A spray painting machine swaps its work on a turning carrier, and we need the base that ties the carrier's indexing gearbox to the frame; 60 a year. Take the carrier's vertical axis as datum, x to the right and y to the rear. The frame offers three 100 mm square tubes with level tops: two run front to back, centred at x = ±150, and one runs across with its front edge at y = 90. An upright stands on that one from y = 150 on. The gearbox stands on two spacer bars and is held by four M10 screws at x = -65 and 155, y = ±125, which reach 10 mm below the spacers. A cable clamp needs two M5 screws at x = -186 and -132, y = -80, also 10 mm deep. Gearbox, carrier and work weigh about 160 kg, and each swap twists the base with up to 200 Nm.

The screws land partly above closed tubes, where no nut can be reached, so the base itself has to hold the threads. A 12 mm plate of S235 takes the full 10 mm of both screw sizes and welds straight to the tubes.

It is laser cut, 420 × 296 mm, then drilled and tapped in a jig. It spans both long tubes and laps 58 mm onto the cross tube; its rear edge at 148 stays 2 mm off the upright.

The twist puts 200 / (4 × 0.166) = 300 N on each M10 screw. Only the front left screw stands clear of a tube, by 35 mm. The carrier's axis lies nearer the left screws, so 35% of the weight can rest there: 550 N, which bends a 100 mm wide strip with 19 Nm, or 8 MPa. Corners are rounded 10 mm and the outline is broken 0.3 mm for the hands that lift it.

The model, in CadQuery:

```python
"""Indexer plate."""

import cadquery as cq

EDGE_BREAK = 0.3  # on the cut edges of sheet that a hand meets
BASE_PLATE, BASE_PLATE_T = ((-200, 220), (-148, 148)), 12
CABLE_CLAMP_Y = -80
CABLE_PITCH = 9
INDEXER_FEET = ((-65, 155), 125)
PARTITION_WINDOW_AT = (-150, 175)

feet_xs, foot_y = INDEXER_FEET
indexer_feet = [(x, y) for x in feet_xs for y in (-foot_y, foot_y)]
cable_clamp_screws = [(PARTITION_WINDOW_AT[0] + k * CABLE_PITCH, CABLE_CLAMP_Y) for k in (-4, 2)]

(x0, x1), (y0, y1) = BASE_PLATE
plate = (
    cq.Workplane("XY")
    .center((x0 + x1) / 2, 0)
    .rect(x1 - x0, y1 - y0)
    .extrude(BASE_PLATE_T)
    .edges("|Z")
    .fillet(10)
    .faces("|Z")
    .edges()
    .chamfer(EDGE_BREAK)
    .faces(">Z")
    .workplane(origin=(0, 0, 0))
    .pushPoints(indexer_feet)
    .hole(10)  # M10
    .faces(">Z")
    .workplane(origin=(0, 0, 0))
    .pushPoints(cable_clamp_screws)
    .hole(5)  # M5
)

result = plate
```
